Five switchgear units of a 24 V truck, 2.1 kg together, with stiff cables, need a carrier in front of a steel bulkhead. Datum: the bulkhead's face is x 0; y runs outboard from the truck's centre, z up from the floor.

A lift cylinder of 50 mm diameter stands upright at x 27, y 298, so it fills x 2 to 52. The cabinet side is at y 387. The bulkhead has M5 threads at y 196, z 430, 580 and 730. A 14 mm oil hose comes across from inboard at x 27 and runs down at y 205 from z 445. Farther forward, at x 136 to 150 and z 653 to 711, the studs of a charging socket reach in from the cabinet side to y 355. A steering mount stands at x 86 to 210, up to z 394 with its screws, and reaches out to y 190. At x 258 to 268 the apron of the battery tray hangs down to z 748, and reaches out to y 265.

Each unit has two M5 ears and is screwed on from the front:
- y 239 and 341 at z 360, 645 and 720
- y 237 and 313 at z 450 and 555

The carrier must come off from the front with the units on it. Dry cabinet, 300 a year.

The cylinder sits where the switchgear has to go, so the carrier steps over it. It is a Z-shaped sheet: a 35 mm foot on the bulkhead, a wall at y 215, and a face 60 mm out. The back of the face clears the cylinder by 5 mm.

It is laser-cut and folded from 3 mm galvanised sheet, which needs no paint in a dry cabinet. The foot takes the three M5 screws inboard of the switchgear, where a driver reaches them from the front. To take the carrier off, unplug the battery and push the oil hose inboard, round the foot's lower corner. The face reaches 7 mm past the tips of the charging socket's studs, so draw the carrier 60 mm forward, then shift it 10 mm inboard to pass them. The battery tray's apron hangs 12 mm below the carrier's top. So once the face is past the socket, shift the carrier 25 mm back outboard, which brings its foot to y 195, 5 mm clear of the steering mount, and dip it 20 mm to pass under the apron. Only the foot's edge is fixed. The load is about 21 N plus cables, and the full-height wall keeps the face from swinging.

The main face runs from z 400 to 760. A narrower tongue goes down to z 325 for the lowest unit. The ten ear positions have 6.4 mm holes for self-clinching M5 nuts, since nobody can hold a loose nut behind the face.

The model, in OpenSCAD:

```openscad
// Power panel. The bulkhead's face, x 0 in the brief, is at x = 206.76 here (BULKHEAD_FACE); y and z are the brief's.

$fn = 96;
eps = 0.01;

T3 = 3.04;
T5 = 4.76;
CLEAR = 5.5;   // M5 clearance
CLINCH = 6.4;  // holes for self-clinching M5 nuts
BULKHEAD_X = 202;
BULKHEAD_FACE = BULKHEAD_X + T5;
PANEL_X = 264 + T3;  // front of the panel's face
POWER_PANEL_SCREWS = [for (z = [430, 580, 730]) [196, z]];

// Electrical units: [y, z, width]
FUSE = [290, 720, 116];
BUSBAR = [290, 645, 116];
MAIN_CONTACTOR = [275, 555, 90];
CHARGE_CONTACTOR = [275, 450, 90];
BRANCH_FUSES = [290, 360, 116];
POWER_UNITS = [FUSE, BUSBAR, MAIN_CONTACTOR, CHARGE_CONTACTOR, BRANCH_FUSES];
SIDES = [-1, 1];

BEND = 3;  // inside radius of the folds

function arc(centre, r, from, to, steps = $fn / 4) =
    [for (k = [0:steps]) let (a = from + (to - from) * k / steps)
        centre + r * [cos(a), sin(a)]];

// (y, z) of the screws of an electrical unit.
function ears(unit) = [for (s = SIDES) [unit[0] + s * (unit[2] / 2 - 7), unit[1]]];

// Section of the folded sheet, in x and y.
module folded() {
    rear = [BULKHEAD_FACE + T3 + BEND, 215 - BEND];
    front = [PANEL_X - T3 - BEND, 215 + T3 + BEND];
    polygon(concat(
        [[BULKHEAD_FACE + T3, 180]],
        arc(rear, BEND, 180, 90),
        arc(front, BEND + T3, 270, 360),
        [[PANEL_X, 362], [PANEL_X - T3, 362]],
        arc(front, BEND, 360, 270),
        arc(rear, BEND + T3, 90, 180),
        [[BULKHEAD_FACE, 180]]
    ));
}

module rect(u0, u1, v0, v1, r) {
    offset(r = r) offset(delta = -r)
        translate([u0, v0]) square([u1 - u0, v1 - v0]);
}

// Holes along x through a sheet whose rear skin is at x.
module holes(x, spots, d) {
    for (p = spots)
        translate([x - eps, p[0], p[1]])
            rotate([0, 90, 0])
                cylinder(d = d, h = T3 + 2 * eps);
}

difference() {
    union() {
        translate([0, 0, 400])
            linear_extrude(360) folded();
        translate([PANEL_X - T3, 0, 0])
            rotate([90, 0, 90])
                linear_extrude(T3) rect(226, 362, 325, 420, 5);
    }
    holes(BULKHEAD_FACE, POWER_PANEL_SCREWS, CLEAR);
    for (unit = POWER_UNITS)
        holes(PANEL_X - T3, ears(unit), CLINCH);
}
```
